Pump and flow meter of a spraying drone hang on the sloping underside of its plastic tank. One part carries both, so that they can be fitted and removed from outside. Datum: the middle of the tank's four threaded inserts, with x across the aircraft.

- Tank inserts: M5 at x = ±50, y = ±30, their flanges 1 mm proud of the wall. Moulding can shift each by half a millimetre.
- Pump: 410 g, four M3 screws at x = -34 and 10, y = ±28.
- Flow meter: 45 g, two M3 screws at x = 58 and 106, y = 0.
- There is no access behind once it is on the tank.
- Load: twice the weight of both in a hard landing, about 9 N, besides the pump's shaking.
- Leaks and wash water must not collect.
- Build rate: 200 a year.

Nothing can be held from behind, so the plate itself carries the threads. That sets its thickness: 3 mm of 6061 gives six turns of M3, where a thinner sheet would give fewer and shake loose sooner. The load of 9 N asks for almost nothing.

It is a flat laser-cut sheet, 200 × 76 mm with 8 mm corners, then tapped and anodised. It is set 14 mm to one side, because the meter's far screw is 106 mm out; that leaves 6.5 mm of metal beyond its hole.

The four holes for the M5 screws are 6.6 mm wide and let each insert stand 0.8 mm off its place. The plate rests on the inserts' flanges, so water runs out behind it. Three slots under the pump, 110 × 9 mm, drain it too and take about 24 g off a 123 g sheet. They keep 4 mm away from the pump's threaded holes.

CAD program (FreeCAD, mm):

```python
"""Pump plate."""

import FreeCAD as App
import Part
from FreeCAD import Vector

SIDES = (1, -1)


def corners(x, y):
    return [(a * x, b * y) for a in SIDES for b in SIDES]


PUMP_PLATE = (200, 76)
PUMP_PLATE_T = 3
PUMP_PLATE_X = 14
PUMP_PLATE_SCREWS = corners(50, 30)
PUMP_X = -12
PUMP_FEET = corners(22, 28)
METER_X = 82
METER_FEET = [(24, 0), (-24, 0)]
PUMP_PLATE_HOLES = [(x0 + x, y) for x0, feet in ((PUMP_X, PUMP_FEET), (METER_X, METER_FEET)) for x, y in feet]


def holes_at(places, d):
    return [Part.makeCylinder(d / 2, PUMP_PLATE_T + 2, Vector(x, y, -1)) for x, y in places]


def slot(x, y, length, width):
    r = width / 2
    a = length / 2 - r
    z = -1
    wire = Part.Wire([
        Part.LineSegment(Vector(x - a, y - r, z), Vector(x + a, y - r, z)).toShape(),
        Part.Arc(Vector(x + a, y - r, z), Vector(x + a + r, y, z), Vector(x + a, y + r, z)).toShape(),
        Part.LineSegment(Vector(x + a, y + r, z), Vector(x - a, y + r, z)).toShape(),
        Part.Arc(Vector(x - a, y + r, z), Vector(x - a - r, y, z), Vector(x - a, y - r, z)).toShape(),
    ])
    return Part.Face(wire).extrude(Vector(0, 0, PUMP_PLATE_T + 2))


length, width = PUMP_PLATE
plate = Part.makeBox(length, width, PUMP_PLATE_T, Vector(PUMP_PLATE_X - length / 2, -width / 2, 0))
plate = plate.makeFillet(8, [e for e in plate.Edges if abs(e.BoundBox.ZLength - PUMP_PLATE_T) < 0.01])

cuts = holes_at(PUMP_PLATE_SCREWS, 6.6)
cuts += [slot(PUMP_X, y, 110, 9) for y in (-18, 0, 18)]
cuts += holes_at(PUMP_PLATE_HOLES, 3)

result = plate.cut(cuts)
Part.show(result)
```
